What the hand holds on a small crank: a grip that turns on a fixed steel pin.

- The pin's journal is 6.3 mm in diameter and 45.4 mm long, between a shoulder at the arm's side, whose flat face is 7 mm across, and a flat end.
- An M4 screw with a 9 mm washer closes that end. Washer and head together stand 4.8 mm high, and the head is 7 mm across. Neither may touch the palm.
- The grip must spin freely without rattling.
- Normal force is up to 49 N, and 200 N in a jam.
- It must stand oil, dust and knocks, and feel smooth in a bare hand.
- 4,000 are made a year.

Phenolic is hard, stands oil and runs on steel without a bush. The grip is compression moulded along its axis.

The bore is 6.5 mm, 0.2 mm over the journal. It is drilled after moulding, because the mould's tapered pins can't leave a parallel hole. Its length of 45 mm leaves 0.4 mm of end play between shoulder and washer.

At the outer end a recess 10 mm wide and 7 mm deep takes screw and washer. The head ends about 2 mm below the rim, out of the palm's reach. That makes the grip 52 mm long. This is short for a whole hand and suits three fingers.

The outside swells from an 11 mm nose to 16.5 mm at 18 mm along, then narrows by 1° a side to the end. The mould parts at the widest place, so both halves draw. Both ends are rounded to 1 mm.

The model, in OpenSCAD:

```openscad
// Grip. Along z from its nose. The mould parts where it is widest.

$fn = 96;
eps = 0.01;

DRAFT = 1;
GRIP_L = 52;
GRIP_D = 16.5;
GRIP_NOSE_D = 11;
GRIP_NOSE_L = 18;
GRIP_EDGE = 1;
GRIP_BORE = 6.5;
GRIP_WELL_D = 10;
GRIP_WELL = 7;

end_r = GRIP_D / 2 - (GRIP_L - GRIP_NOSE_L) * tan(DRAFT);
nose_angle = atan((GRIP_D - GRIP_NOSE_D) / 2 / GRIP_NOSE_L);

// Points of an arc about c, from angle a to angle b
function arc(c, r, a, b, steps = 24) =
    [for (i = [0 : steps]) let (t = a + (b - a) * i / steps) c + r * [cos(t), sin(t)]];

module section() {
    nose_c = [GRIP_NOSE_D / 2 - GRIP_EDGE * tan((90 - nose_angle) / 2), GRIP_EDGE];
    end_c = [end_r - GRIP_EDGE * tan((90 - DRAFT) / 2), GRIP_L - GRIP_EDGE];
    polygon(concat(
        [[0, 0]],
        arc(nose_c, GRIP_EDGE, -90, -nose_angle),
        [[GRIP_D / 2, GRIP_NOSE_L]],
        arc(end_c, GRIP_EDGE, DRAFT, 90),
        [[0, GRIP_L]]
    ));
}

module grip() {
    difference() {
        rotate_extrude() section();

        // Bore
        translate([0, 0, -eps])
            cylinder(h = GRIP_L + 2 * eps, d = GRIP_BORE);

        // Well, narrower towards its floor
        translate([0, 0, GRIP_L - GRIP_WELL])
            cylinder(
                h = GRIP_WELL + eps,
                r1 = GRIP_WELL_D / 2 - GRIP_WELL * tan(DRAFT),
                r2 = GRIP_WELL_D / 2 + eps * tan(DRAFT)
            );
    }
}

grip();
```
